Refrigerant R-134a at up to 25 bar runs through a chiller's condenser in 36 straight passes, which this part joins in pairs at one end; a machine has 18 of them, so 54,000 are needed a year. Measured from the outer face of the first end plate, the two legs, 25 mm apart, pass through 8.05 mm holes in that plate, in a stack of aluminium fins and in a second plate whose outer face is 180.4 mm away, and must finally sit tight in all of them to pass heat. Beyond the second plate a hose clip leaves 22 mm of room, and at the open ends tubes of 6.35 mm enter 6 mm deep and are brazed by hand.

Two passes bent from one tube leave only the open ends for the torch: 36 in a condenser, where straight tubes would have 72. I use soft copper, which bends, expands and brazes well, as tube of 7.94 mm with a 0.7 mm wall. It slides through the 8.05 mm holes with 0.1 mm of play. A mandrel then expands the legs until they grip fins and plates. That also opens the bore to 6.67 mm, which leaves the 6.35 mm tubes a brazing gap of 0.16 mm all round. The ends stand 10.8 mm out of the first plate, so the whole 6 mm joint lies clear of it. The bow's mean radius is 12.5 mm, 1.6 times the tube, and it reaches 21 mm past the second plate. At 25 bar the wall sees 2.5 × 6.67 / (2 × 0.69) = 12 MPa, low for soft copper.

The part in CadQuery (millimetres):

```python
"""Hairpin. Laced with play; a mandrel then expands its legs into fins and end plates.

z = 0 is at the open ends, 10.8 mm outside the first end plate's outer face; the legs run toward +z.
"""

from math import sqrt
import cadquery as cq

T = 1.21  # thickness of the end plates
MEDIUM = 7.938
TUBE_WALL = 0.7
TUBE_PITCH = 25
EXPANDED = 8.05  # the holes of fins and end plates, and the hairpins once they are expanded in them
FRAME_X = 89
HAIRPIN_XS = (-95, 101)
FRAME_XS = (-FRAME_X - T, FRAME_X)

legs, length = [(0, 0), (TUBE_PITCH, 0)], HAIRPIN_XS[1] - FRAME_XS[0] + 2
leg = HAIRPIN_XS[1] - HAIRPIN_XS[0]
r = TUBE_PITCH / 2
bore = MEDIUM - 2 * TUBE_WALL
expanded_bore = sqrt(EXPANDED ** 2 - MEDIUM ** 2 + bore ** 2)

# A U between the origin and one tube pitch along x, with its bow toward +z.
bow = (
    cq.Workplane("XY", origin=(0, 0, leg))
    .circle(MEDIUM / 2)
    .circle(bore / 2)
    .revolve(180, (r, 0), (r, 1))
)
straights = (
    cq.Workplane("XY", origin=(0, 0, length))
    .pushPoints(legs)
    .circle(MEDIUM / 2)
    .circle(bore / 2)
    .extrude(leg - length)
)
tube = (
    cq.Workplane("XY")
    .pushPoints(legs)
    .circle(EXPANDED / 2)
    .circle(expanded_bore / 2)
    .extrude(length)
    .union(straights)
    .union(bow)
)

result = tube
```
